- Seals the flat joint between a gearbox housing and its side cover; two joints per gearbox, so 40,000 a year.
- Centre: the cover's axis. The cover's round rim is 107 mm across, and its 87.45 mm spigot passes through the joint into an 87.5 mm bore.
- Four M5 screws cross the joint at radius 48, evenly spaced. Their holes in the cover are 5.5 mm.
- Once the screws are tight, the faces stand 0.46 mm apart.
- Both faces are machined aluminium.
- Hot polyglycol oil inside, up to 0.35 bar; no retightening in service.

A narrow, flat joint between machined faces needs only a thin sheet. Oil-proof gasket paper 0.5 mm thick is squeezed to 0.46, or 8%, which presses it against both faces.

The ring follows the rim at 107 mm outside. Its bore is 87.9, so it slips over the spigot without being pinched in the corner. That leaves a land about 9.5 mm wide.

The screws lie inside this land, so their 5.5 mm holes are part of the ring and also locate it. The narrowest web, between hole and bore, is 1.3 mm, well over the paper's thickness, so it cuts cleanly. One stroke of a steel-rule die makes the outline, the bore and all four holes. Both faces are alike, so it cannot be fitted the wrong way up.

The model, in FreeCAD:

```python
"""Cover gasket."""

import math

import FreeCAD as App
import Part
from FreeCAD import Vector

SCREW_CLEAR = 5.5
SCREW_R = 48
SPIGOT_D = 87.5
GASKET = 0.5
RIM_R = 53.5
COVER_HOLES = [
    (SCREW_R * math.cos(math.radians(a)), SCREW_R * math.sin(math.radians(a)))
    for a in (45, 135, 225, 315)
]
GASKET_BORE = SPIGOT_D + 0.4

gasket = Part.makeCylinder(RIM_R, GASKET)
bore = Part.makeCylinder(GASKET_BORE / 2, GASKET + 2, Vector(0, 0, -1))
screws = [
    Part.makeCylinder(SCREW_CLEAR / 2, GASKET + 2, Vector(x, y, -1))
    for x, y in COVER_HOLES
]
gasket = gasket.cut([bore] + screws)

result = gasket
Part.show(result)
```
